We need 4,000 jaws a year for a two-jaw gripper; each gripper uses two identical ones, turned 180° to each other about z. Datum: gripper centre, at the jaw's underside. This jaw lies at y < 0 and moves ±1 mm in x.

- Crossed rollers, 1.5 mm in diameter: rows at y = 0 and -5.3, z = 1.75 and 5.75. Cages 0.6 mm thick run in the same planes.
- Channel: wall at y = -5.7, floor at z = -0.2, x ±10. From z = 7.7 the wall is bevelled at 45°, away from the jaw, up to its top at z = 8.5.
- Drive: a 2 mm blade on the centre plane, 4.4 long, carries a lug 2.59 thick out to y = -3.1. The lug slopes 45°, rising toward +x; its middle line crosses x = 0 at z = 1.9. It rises and falls 1 mm, its top reaching z = 3.8.
- Finger: on a face at x = 5.5, M4 at y = 0, z = 12.9; 1.5 mm pins at (-3, +2) and (+3, -2) from it. Load 24 N at z = 33.7.
- Each end carries a 0.5 mm plate on an M2 screw at y = -3.3, z = 3.75.

The jaw needs hard tracks and a hard slot, but a tab that can be threaded and reamed. I mill it from 16MnCr5, case-harden it only below the tab, and grind the tracks and slot.

The bar is 17.9 mm long with four 90° tracks, each with a narrow relief at its root. The slot is 2.6 mm wide. Both its flanks run into a chamber at the closed end, so the wheel can grind them right through and the lug meets no step. Between slot and outer track 0.8 mm remains.

The finger must be central, yet the bar fills only one side. The tab, 9 x 3.4 mm, therefore reaches over the other jaw with 0.3 mm of clearance, its underside rising by 7°. At its foot only 4.4 mm of width carries the load: 24 x 25 = 600 N mm gives about 70 MPa, low for this steel.

A lip over each end step keeps the plates from turning.

CAD program (CadQuery, mm):

```python
"""Jaw."""

import math
import cadquery as cq

WIDTH = 16
BREAK = 0.2  # broken edges and the mouths of holes
STROKE = 2  # of the drive's blade and of each jaw
M2 = 2
M2_PITCH = 0.4
M4 = 4
ROLLER_D = 1.5
CYLINDER_H = 12
GUIDE_FLOOR = 4.2
TRACK_Y, TRACK_LOW, TRACK_PITCH = 5.3, 6.15, 4  # centres of the roller rows
TRACK_HALF = ROLLER_D / math.sqrt(2)  # from a row's centre to the root of its 90 degree groove; the rollers' grade sets a preload of microns, drawn as none
TRACK_MOUTH = 2.3  # countersink that leads the rollers into the outer tracks, at both ends of the jaw
HEAD_W = 6.2
BLADE_T = 2
WEDGE_ANGLE = 45
SLOT_W = 2.6
LUG_Z = 5.1  # where a lug's middle line crosses x = 0, above the blade's lower end
HEAD_CLEAR = 0.2  # from the cylinder's top to the blade's lower end when the jaws are open
HEAD_Z = CYLINDER_H + HEAD_CLEAR + STROKE / 2
JAW_CLEAR = 0.2  # over the channel's floor, from which the tracks' lead-ins lift the jaws as the rollers go in
JAW_Z = CYLINDER_H + GUIDE_FLOOR + JAW_CLEAR
JAW_TAIL, JAW_NOSE, JAW_H = -9, 8.9, 8.7
CAGE_GAP = 0.8  # between faces that a cage runs between
JAW_IN, JAW_OUT = CAGE_GAP / 2, TRACK_Y - CAGE_GAP / 2
FLANGE_IN, FLANGE_OUT, FLANGE_T = 0.1, 5.75, 0.5
LIP_H = 0.85  # over each end plate
JAW_TRACKS = [CYLINDER_H + TRACK_LOW + k * TRACK_PITCH - JAW_Z for k in (0, 1)]
JAW_RELIEF, JAW_RELIEF_ANGLE = 0.15, 60  # a narrower vee beyond the root of each jaw track, for the grinding wheel
TAB_T, TAB_W, TAB_TOP, TAB_CHAMFER, TAB_TOP_CHAMFER, TAB_FILLET = 3.4, 9, 16.9, 0.5, 0.4, 0.5
TAB_GAP, TAB_RISE = 0.3, 7  # its overhang clears the other jaw, and rises by this angle
OVERHANG_Z = JAW_H + TAB_GAP + (TAB_W / 2 + FLANGE_IN) * math.tan(math.radians(TAB_RISE))
TAB_X = JAW_NOSE - TAB_T / 2
FINGER_Z, FINGER_SINK = 12.9, 4.7  # M4 finger screw
PIN_D, PIN_Y, PIN_RISE, PIN_SINK = 1.5, 3, 2, 1.8  # reamed H7, for the finger's ISO 2338 pins
FINGER_PINS = [(-PIN_Y, FINGER_Z + PIN_RISE), (PIN_Y, FINGER_Z - PIN_RISE)]
CAM_Y, CAM_Z = 3.3, sum(JAW_TRACKS) / 2
CAM_THREAD, CAM_DEPTH = 3.2, 3.9
RECESS_L, RECESS_H, RECESS_R = 7.6, 4.6, 0.8  # room for the wedge's blade
BLADE_CLEAR, LUG_CLEAR = 0.1, 0.2  # beside the blade, and beyond each lug's chamfered tip
RECESS_Y, SLOT_Y = BLADE_T / 2 + BLADE_CLEAR, HEAD_W / 2 + LUG_CLEAR
SLOT_Z = HEAD_Z + LUG_Z - JAW_Z  # where the slot's middle line crosses x = 0
RUNOUT_H = 2  # a chamber at the slot's closed end, into which both flanks are ground, so that the lug meets no step
SLOT_FOOT_X = 0.25  # the lower flank ends here in a 0.3 mm land
PLATE_T = 0.5


def core(d, pitch):
    """Tap drill of a metric thread."""
    return d - pitch


def facing(x, way):
    """A work plane at x that faces way (1 or -1) along X; its local axes are way * Y and Z."""
    return cq.Workplane(cq.Plane(origin=(x, 0, 0), xDir=(0, way, 0), normal=(way, 0, 0)))


def rounded_rectangle(length, width, radius):
    return cq.Sketch().rect(length, width).vertices().fillet(radius)


def track_mouth():
    """Cutter for the countersink at the end of a roller track."""
    depth = TRACK_MOUTH / 2
    return cq.Solid.makeCone(0, TRACK_MOUTH / 2, depth, pnt=cq.Vector(0, 0, -depth))


bar_x, bar_l = (JAW_NOSE + JAW_TAIL) / 2, JAW_NOSE - JAW_TAIL
relief = TRACK_HALF + JAW_RELIEF
relief_half = relief * math.tan(math.radians(JAW_RELIEF_ANGLE / 2))

# tab, with a fillet at its foot, on a slab from which the bar is cut
tab = (
    cq.Workplane("XY", origin=(TAB_X, 0, JAW_H))
    .rect(TAB_T, TAB_W)
    .extrude(TAB_TOP - JAW_H)
    .edges("|Z")
    .chamfer(TAB_CHAMFER)
    .faces(">Z")
    .edges()
    .chamfer(TAB_TOP_CHAMFER)
)
foot = cq.selectors.BoxSelector(
    (TAB_X - TAB_T / 2 - 0.1, -TAB_W / 2 - 0.1, JAW_H - 0.1),
    (TAB_X + TAB_T / 2 + 0.1, TAB_W / 2 + 0.1, JAW_H + 0.1),
)
jaw = (
    cq.Workplane("XY", origin=(bar_x, 0, 0))
    .box(2 * bar_l, WIDTH, JAW_H, centered=(True, True, False))
    .union(tab)
    .edges(foot)
    .fillet(TAB_FILLET)
)

# end view: bar with its four roller tracks, flange, and the tab's overhang
rise = math.radians(TAB_RISE)
outline = [
    (-JAW_OUT, 0),
    (-JAW_IN, 0),
    (-JAW_IN, JAW_H - LIP_H),
    (-FLANGE_IN, JAW_H - LIP_H),
    (-FLANGE_IN, JAW_H + TAB_GAP),
    (TAB_W / 2 - TAB_TOP_CHAMFER * math.cos(rise), OVERHANG_Z - TAB_TOP_CHAMFER * math.sin(rise)),
    (TAB_W / 2, OVERHANG_Z + TAB_TOP_CHAMFER),
    (TAB_W / 2, TAB_TOP),
    (-FLANGE_OUT, TAB_TOP),
    (-FLANGE_OUT, JAW_H - FLANGE_T),
    (-JAW_OUT, JAW_H - FLANGE_T),
    (-JAW_OUT, 0),
]
section = (
    cq.Sketch()
    .polygon(outline)
    .push([(-FLANGE_OUT, JAW_H)])
    .regularPolygon(BREAK, 4, mode="s")
    .reset()
    .push([(y, z) for y in (-TRACK_Y, 0) for z in JAW_TRACKS])
    .regularPolygon(TRACK_HALF, 4, mode="s")
    .polygon([(-relief, 0), (0, -relief_half), (relief, 0), (0, relief_half), (-relief, 0)], mode="s")
    .reset()
)
jaw = jaw.intersect(cq.Workplane("YZ", origin=(JAW_TAIL, 0, 0)).placeSketch(section).extrude(bar_l))

# each end: a step for the end plate, its screw's thread, and the lead-ins of the outer tracks
for x, way in ((JAW_TAIL, -1), (JAW_NOSE, 1)):
    step = cq.Workplane("XY", origin=(x, 0, 0)).box(2 * PLATE_T, WIDTH, JAW_H - LIP_H, centered=(True, True, False))
    end = facing(x - way * PLATE_T, way)
    jaw = (
        jaw.cut(step)
        .copyWorkplane(end)
        .pushPoints([(-way * CAM_Y, CAM_Z)])
        .cskHole(M2, M2 + BREAK, 90, CAM_THREAD)
        .copyWorkplane(end)
        .pushPoints([(-way * CAM_Y, CAM_Z)])
        .hole(core(M2, M2_PITCH), CAM_DEPTH)
    )
    mouths = end.pushPoints([(-way * TRACK_Y, z) for z in JAW_TRACKS]).eachpoint(
        lambda loc: track_mouth().moved(loc), useLocalCoordinates=True
    )
    for mouth in mouths.vals():
        jaw = jaw.cut(cq.Workplane(obj=mouth))

# finger mounting, countersunk from both faces of the tab
for way in (-1, 1):
    side = facing(TAB_X + way * TAB_T / 2, way)
    jaw = (
        jaw.copyWorkplane(side)
        .pushPoints([(0, FINGER_Z)])
        .cskHole(M4, FINGER_SINK, 90, TAB_T)
        .copyWorkplane(side)
        .pushPoints([(way * y, z) for y, z in FINGER_PINS])
        .cskHole(PIN_D, PIN_SINK, 90, TAB_T)
    )

# inner face: room for the wedge's blade, and the sloping slot for its lug
recess = cq.Workplane("XZ").placeSketch(rounded_rectangle(RECESS_L, 2 * RECESS_H, RECESS_R)).extrude(RECESS_Y)
flanks = (
    cq.Sketch()
    .push([(0, SLOT_Z)])
    .rect(2 * RECESS_L, SLOT_W, angle=WEDGE_ANGLE)
    .reset()
    .rect(2 * RECESS_L, 2 * (RECESS_H - RECESS_R), mode="i")
)
slot = cq.Workplane("XZ").placeSketch(flanks).extrude(SLOT_Y)
runout = (
    cq.Workplane("XZ", origin=(RECESS_L / 4, 0, RECESS_H - RUNOUT_H / 2))
    .placeSketch(rounded_rectangle(RECESS_L / 2, RUNOUT_H, RECESS_R))
    .extrude(SLOT_Y)
)
slot_foot = cq.Workplane("XZ", origin=(SLOT_FOOT_X - SLOT_W / 4, 0, 0)).rect(SLOT_W / 2, SLOT_W).extrude(SLOT_Y)
jaw = jaw.cut(recess).cut(slot.union(runout).union(slot_foot))

result = jaw
```
